- Seals the belt cover on each side of a robot's wrist fork against coolant splash. Covers are opened for belt service.
- Datum: the wrist axis, x toward the elbow.
- The cover's outline: a nose of radius 57.5 round the axis, straight sides, and a tail at x = 239 with corners of 12. The fork's machined face matches it to about 0.1, but at the two tail corners it stands up to 1.8 further out.
- The cover's rim is open inside ±46.5, and to x = 227.5.
- Recesses in the fork for the motor plate reach ±48.
- Round the nose, one side of the fork has a recess of radius 51.5, with flats at ±48, for the J5 reducer's flange, which lies flush in it. The other side has a zero mark, a groove 3 wide that runs in from the edge to x = -55.
- M4 screws at (2, ±52), (100, ±52), (197, ±52) and (233, ±33).
- The joint is designed for a gap of 0.85 mm.
- The same piece must fit both sides. 800 a year.

A flat gasket in the joint is enough for splash, and it can be replaced whenever a cover is opened. Nitrile stands coolant and grease. Sheet of 1 mm, squeezed to the 0.85 gap, takes up small unevenness of the two faces.

The outer edge follows the cover's outline, so no groove is left between the faces for swarf. At the two tail corners the fork still leaves a ledge of up to 1.8, outside the seal. Rubber keeps its volume: squeezed to 0.85, a band of 9 spreads to 9 / 0.85 = 10.6, so a soft bead of about 0.8 stands out along the sides. The inner edge runs at 48.5 from the middle. Along the sides this keeps it, as cut, just off the recesses at ±48, so the rubber lies on metal; squeezed, it bulges about 0.3 over them, which does no harm. Round the nose, 6 of the band lie on the fork outside the reducer's recess, and 6.5 behind the zero mark, which is enough for splash. The band is 9 wide along the sides and 11 at the tail, where the inner edge is at 228.

Eight holes of 4.5 let the M4 screws hold the gasket in place. The pattern is symmetrical about the x axis, so one piece turned over serves the other side. It is laser cut from sheet, with no die to pay for.

The part in CadQuery (millimetres):

```python
"""Side gasket."""

import cadquery as cq

CLEAR = {2: 2.4, 3: 3.4, 4: 4.5, 5: 5.5, 6: 6.6, 8: 9, 10: 11, 12: 13.5}

GASKET = 1
FORK_END = 239
COVER = [(0, 57.5, 0, FORK_END, 12), (6, 57, 0, FORK_END - 0.5, 12), (23, 43, 6, 215, 8)]  # height, half width, centre of its nose, tail, corner


def cheek(r, nose, tail, corner):
    """Round in front, with two rounded corners behind."""
    return (
        cq.Workplane("XY")
        .moveTo(nose, r)
        .threePointArc((nose - r, 0), (nose, -r))
        .lineTo(tail, -r)
        .lineTo(tail, r)
        .close()
        .extrude(GASKET)
        .edges("|Z and >X")
        .fillet(corner)
    )


COVER_SCREWS = [(x, way * z) for x, z in ((2, 52), (100, 52), (197, 52), (233, 33)) for way in (1, -1)]

gasket = (
    cheek(*COVER[0][1:])
    .cut(cheek(48.5, 0, 228, 5))
    .faces(">Z")
    .workplane(origin=(0, 0, GASKET))
    .pushPoints(COVER_SCREWS)
    .hole(CLEAR[4])
)

result = gasket
```
